- Holds a wheel's centre disc on the tip of its axle, and is gripped by a child's fingers to take it off.
- Datum: the disc's flat outer face. The axle stands out from it by 2.6 mm at the rear wheels and 4.4 mm at the front; its last 0.4 mm is chamfered.
- Axle section: a cross 4.8 mm over its rounded arm tips, arms 1.8 mm thick, both held to 0.015 mm.
- It turns with the wheel and carries only a light outward push from the disc. It stays on for months and comes off by hand.
- 120,000 a year.

At the rear only 2.2 mm of full axle section stands beyond the disc. The collar is 1.8 mm long, so it grips full section over its whole length.

At 6.0 mm outside, 0.6 mm of wall remains over the arm tips, and 0.45 mm under a shallow groove round the middle. The wall is thin and stays stretched by a 0.03 mm interference for as long as the wheel is built. ABS can craze under such a lasting pull, so I use PA6. But PA6 swells by about 0.6 % as it takes up the damp of a room, which widens the bore by 0.03 mm, the whole grip. So the mould must be cut for the bore to have its drawn size, to 0.015 mm, in that damp state and not fresh from the tool.

The groove means the tool can't open along the axle. The collar lies in the parting face instead, and two slides form the cross hole, meeting in the middle where it's tightest. The gate sits on one of the end flanges, clear of the groove.

CAD program (OpenSCAD, mm):

```openscad
// Collar. It keeps the centre disc on the axle's tip.
//
// The axle lies along x. The origin is the collar's middle, 0.9 mm outboard of the disc's outer face.

$fn = 96;

AXLE = 4.8;
ARM = 1.8;
AXLE_GRIP = 0.03;
DRAFT = 0.6;
SLOPE = tan(DRAFT);
TIP_COLLAR = 6.0;
TIP_COLLAR_L = 1.8;
TIP_GROOVE = 0.15;
eps = 0.01;

// Material between two arms of the cross hole; its edge is sharp at the ends and rounded at the waist.
module corner_post(inner, outer, half) {
    translate([inner, inner, -half - 1])
        cube([outer, outer, 2 * half + 2]);
    hull()
        for (x = [inner, outer], y = [inner, outer], side = [0, 1])
            translate([x, y, 0])
                mirror([0, 0, side])
                    cylinder(h = half, r1 = SLOPE * half, r2 = 0, $fn = 16);
}

// Cross hole along z that grips an axle at its waist.
module cross_hole(length, d = AXLE, arm = ARM, grip = AXLE_GRIP) {
    half = length / 2;
    wider = 2 * SLOPE * half - grip;
    end_r = (d + wider) / 2 + SLOPE * eps;
    difference() {
        rotate_extrude()
            polygon([
                [0, -half - eps],
                [end_r, -half - eps],
                [(d - grip) / 2, 0],
                [end_r, half + eps],
                [0, half + eps]
            ]);
        for (a = [0 : 90 : 270])
            rotate(a)
                corner_post((arm + wider) / 2, d, half);
    }
}

outer = TIP_COLLAR;
waist = TIP_COLLAR - 2 * TIP_GROOVE;
length = TIP_COLLAR_L;
flange = TIP_COLLAR_L / 3;
ramp = TIP_GROOVE;

side = [
    [waist / 2, length / 2 - flange - ramp],
    [outer / 2, length / 2 - flange],
    [outer / 2, length / 2],
    [0, length / 2]
];

rotate([0, 90, 0])
    difference() {
        rotate_extrude()
            polygon(concat(
                [for (i = [len(side) - 1 : -1 : 0]) [side[i][0], -side[i][1]]],
                side
            ));
        cross_hole(length);
    }
```
